This pulley takes a toothed belt's drive into the reducer of a robot's wrist.

Distances run outward from the outer face of the input shaft's bearing.
- Motor pulley: 20 teeth; this one must turn 1.5 times slower.
- Belt: S4.5M form, 4.5 mm pitch, 6 mm wide, middle at 7 mm. It is endless and goes on after the pulley.
- Shaft: 10 mm, ending at 7.8 mm, with an M4 thread in its end and a 3 × 3 × 6 key centred at 4 mm that stands 1.2 mm proud.
- Bearing: the inner ring is 15 mm in the bore and about 19 mm outside. The pulley must clamp this ring and touch nothing else.
- The fixed reducer cap ends at 1.3 mm and has a 23 mm bore.
- A separate outer belt flange will sit under the M4 screw.
- The shaft may stand upright. 1.04 N m peak (39 N m at the wrist, through a 50 to 1 reducer of about 75% efficiency), 3,420 rpm.
- 1,500 a year.

The ratio calls for 30 teeth. Peak belt pull is only 1.04 / 0.0215 = 48 N, so 6061-T6 is strong enough and light at 3,420 rpm. It is turned, its grooves are milled, the keyway is broached and the whole is anodised.

An 18.5 mm hub passes through the cap's bore and presses on the inner ring alone. The inner belt flange, 46.2 mm across and 1 mm thick, starts at 2.5 mm and so clears the fixed cap by 1.2 mm. Beyond it lies a 7 mm toothed face, centred on the belt.

The outer side has no flange of its own, because the endless belt must slide on there. A recess of 30 mm, 2.5 mm deep, centres the separate flange and lets its screw sit low.

The web ends at 8 mm, 0.2 mm past the shaft. The screw therefore pulls flange, pulley and bearing ring tight together.

The part in CadQuery (millimetres):

```python
"""J5 pulley. z runs outward from the arm's middle plane; the bearing's outer face, from which the brief measures, lies at z = 69."""

import math
import cadquery as cq

LEAD_IN = 0.3
RIGHT_FACE = 58
BELT_PITCH = 4.5
BELT_WIDTH = 6
BELT_OUT = 18
TEETH = 30
TOOTH_WIDE = 2.93
CORD = 0.38
GROOVE_FLANK, GROOVE_ROOT, GROOVE_LIP = 2.95, 0.8, 0.5  # radii

HUB_SLOT = (3, 6.4)
PULLEY_FACE = BELT_WIDTH + 1
PULLEY_END = BELT_OUT + PULLEY_FACE / 2
B_WEB = 77
PULLEY_RIM = 6

start, end = 69, RIGHT_FACE + PULLEY_END
pitch = TEETH * BELT_PITCH / (2 * math.pi)
rim = pitch - CORD
flange = rim + 2
hub, bore = 18.5 / 2, 10 / 2
recess = round(2 * (rim - PULLEY_RIM)) / 2
low = end - PULLEY_FACE  # the belt's side of the flange
c = LEAD_IN

# Half section (r, z), with a lead-in on each outer corner
pulley = (
    cq.Workplane("XZ")
    .polyline([
        (hub - c, start), (hub, start + c),
        (hub, low - 1),
        (flange - c, low - 1), (flange, low - 1 + c),
        (flange, low - c), (flange - c, low),
        (rim, low),
        (rim, end - c), (rim - c, end),
        (recess + c, end), (recess, end - c),
        (recess, B_WEB),
        (bore + c, B_WEB), (bore, B_WEB - c),
        (bore, start + c), (bore + c, start),
    ])
    .close()
    .revolve(360, (0, 0, 0), (0, 1, 0))
)

width, out = HUB_SLOT
pulley = pulley.cut(
    cq.Workplane("XY", origin=(out / 2, 0, start)).rect(out, width).extrude(B_WEB - start)
)

# Each groove has two flanks, a round root, and a round lip on either side.
air = (
    cq.Workplane("XY", origin=(0, 0, low))
    .center(pitch + 1, 0)
    .rect(2 * GROOVE_FLANK, 0.9 * BELT_PITCH)
    .extrude(PULLEY_FACE)
    .cut(cq.Workplane("XY", origin=(0, 0, low)).circle(rim).extrude(PULLEY_FACE))
)
reach = math.sqrt(GROOVE_FLANK**2 - (TOOTH_WIDE / 2) ** 2)
bulge = GROOVE_FLANK - TOOTH_WIDE / 2
groove = (
    cq.Workplane("XY", origin=(0, 0, low))
    .moveTo(pitch - reach, 0)
    .threePointArc((pitch, -bulge), (pitch + reach, 0))
    .threePointArc((pitch, bulge), (pitch - reach, 0))
    .close()
    .extrude(PULLEY_FACE)
    .union(air)
)
groove = (
    groove.edges("|Z")
    .filter(lambda e: GROOVE_ROOT < abs(e.Center().y) < TOOTH_WIDE / 2 + 0.1)
    .fillet(GROOVE_LIP)
)
groove = groove.edges("|Z").edges("<X").fillet(GROOVE_ROOT)

grooves = cq.Workplane("XY").newObject([
    groove.val().moved(cq.Location(cq.Vector(0, 0, 0), cq.Vector(0, 0, 1), k * 360 / TEETH))
    for k in range(TEETH)
])

result = pulley.cut(grooves)
```
